The pull handle of a wagon should stay upright by itself, without rattling, and come free with a firm tug. Two catches do this, one on each leg.

Measure from the front face of the frame's cross tube, at an M4 bolt that comes forward through it. The bolt ends in a rubber buffer, 15 mm across and 15 long, which stands on your part. The handle's leg leans back on the buffer. It is aluminium tube, 25 mm wide and 20 deep with 4 mm corners, and its axis then lies between 25 and 27 mm ahead of datum. It swings in from the front about a pivot 196 mm below.

Each catch should let go at a few tens of newtons and survive years of daily use in rain and salt air. The tube's paint must last too. We need 4,000 a year.

A snap hold with no moving parts points to a spring strip. I bend one piece of 0.8 × 20 mm stainless spring steel to a U. The bolt passes through a 4.5 mm hole in its base and clamps it beneath the buffer.

The arms pass the tube with 0.1 mm a side, then lean in at 30° over its front corners. These ramps are set 0.25 mm tight, so they keep drawing the tube back onto the rubber, and nothing rattles. Beyond them the tips flare out, 9 mm long, to lead the tube in. All bends are round, so no sharp fold scrapes the paint. The strip's edges rub on the paint too, and would scrape it if they were left square. So the flat blank is tumbled before it is bent, which takes off the burr and rounds the edges by 0.2 mm. The tips stand bare when the handle is down, and square corners there could scratch a hand, so all four are cut to a 4 mm radius.

To pass, the tube spreads each arm by about 2.1 mm. Over a free length of 36 mm that takes about 22 N and stresses the strip to some 370 MPa, low for hard-rolled 301. The pull peaks before that, at about 1.5 mm, where the round nose meets the tube's round corner at a slope of 22°. Each arm then presses with 16 N, and with friction of 0.2 a catch lets go at roughly 2 × 16 × tan(22° + 11°) = 21 N, the low end of what you ask.

The part in CadQuery (millimetres):

```python
"""Handle clip."""

from math import cos, radians, sin
import cadquery as cq

M4_HOLE = 4.5
PLAY = 0.1


def heading(angle):
    return cq.Vector(cos(radians(angle)), sin(radians(angle)))


OUTER_TUBE = (25, 20, 4)
CLIP_T, CLIP_H, CLIP_RAMP, CLIP_PRELOAD, BUFFER_L = 0.8, 20, (5.5, 30), 0.25, 15
CLIP_TIP_R, CLIP_EDGE_R = 4, 0.2


def strip(points, t, r, h):
    """Sheet t thick and h high whose middle runs through the points, bent to the inside radius r."""
    path = [cq.Vector(*p) for p in points]
    left = [cq.Vector(0, 0, 1).cross((b - a).normalized()) for a, b in zip(path, path[1:])]
    pairs = list(zip(left[:1] + left, left + left[-1:]))
    edge = {s: [p + (a + b) * (s * t / 2 / (1 + a.dot(b))) for p, (a, b) in zip(path, pairs)] for s in (1, -1)}
    outline = [(p.x, p.y) for p in edge[-1] + edge[1][::-1]]
    body = cq.Workplane("XY").polyline(outline).close().extrude(h / 2, both=True)
    for s in (1, -1):
        for corner, (a, b) in zip(edge[s][1:-1], pairs[1:-1]):
            bend = cq.selectors.NearestToPointSelector(corner.toTuple())
            body = body.edges("|Z").edges(bend).fillet(r if a.cross(b).z * s > 0 else r + t)
    return body


def make_handle_clip():
    """Two arms whose ramps bear on the tube's front corners and draw it onto the buffer, with a lead-in."""
    (w, d, r), (ramp, angle) = OUTER_TUBE, CLIP_RAMP
    x, corner = (w + CLIP_T) / 2 + PLAY, cq.Vector(w / 2 - r, CLIP_T + BUFFER_L + d - r)
    knee = cq.Vector(x, corner.y + (r + CLIP_T / 2 - CLIP_PRELOAD - (x - corner.x) * cos(radians(angle))) / sin(radians(angle)))
    nose = knee + heading(90 + angle) * ramp
    arm = [(p.x, p.y) for p in (cq.Vector(x, CLIP_T / 2), knee, nose, nose + heading(90 - angle) * 9)]
    return (
        strip([(-a, b) for a, b in arm[::-1]] + arm, CLIP_T, 4 * CLIP_T, CLIP_H)
        .cut(cq.Workplane("XZ").circle(M4_HOLE / 2).extrude(2 * CLIP_T, both=True))
        .edges()
        .filter(lambda e: e.Length() < CLIP_T + PLAY and e.Center().y > nose.y)
        .fillet(CLIP_TIP_R)
        .edges("|X")
        .fillet(CLIP_EDGE_R)  # tumbled; from the base's edges the rounding runs on round the whole strip
    )


result = make_handle_clip()
```
